A guard housing of 2 mm sheet stands in front of a tall, shallow screen housing. The guard's roof is to steady the screen housing, and this part makes the connection.

- The roof's underside is flat over a width of 672 mm. Its rear edge stops 1 mm short of the screen housing's front.
- The screen housing is 2 mm sheet with three Ø8 holes for M6 x 10 screws, one in the middle and one 250 mm to each side. They lie 12.5 mm below the roof's underside. Screws go in from the screen housing's side, and nobody can hold a nut inside the guard.
- Someone pushing at the top loads the connection with 400 N, toward or away from the guard.
- Painted with the guard. 20 a year.

With no access for nuts, the part itself must hold the threads. An M6 x 10 screw has 8 mm left after the 2 mm sheet, so I use 8 mm thick bar and tap it right through.

The bar is S235 flat, 25 x 8, sawn to 670 mm and welded on edge under the roof. A height of 25 mm puts its middle, and so the threads, at the 12.5 mm asked for. It is set to stand 1 mm beyond the roof's edge, so steel meets steel and the thin edge isn't pulled in.

The 400 N acts 12.5 mm below the roof: 5 N m, spread over 670 mm of 2 mm sheet, is about 11 MPa. Each screw carries some 130 N. The threads are cut after welding, so heat can't spoil them.

CAD program (CadQuery, mm):

```python
"""Roof tie. The origin is the bar's middle, 12.5 mm below the roof's underside; x points to the screen housing, z up."""

import cadquery as cq

ROOF_TIE = (8, 25)
TIE_SCREWS = (-250, 0, 250)
BEAM_LENGTH = 670

result = (
    cq.Workplane("YZ")
    .box(BEAM_LENGTH, ROOF_TIE[1], ROOF_TIE[0])
    .pushPoints([(y, 0) for y in TIE_SCREWS])
    .circle(6 / 2)
    .cutThruAll()
)
```
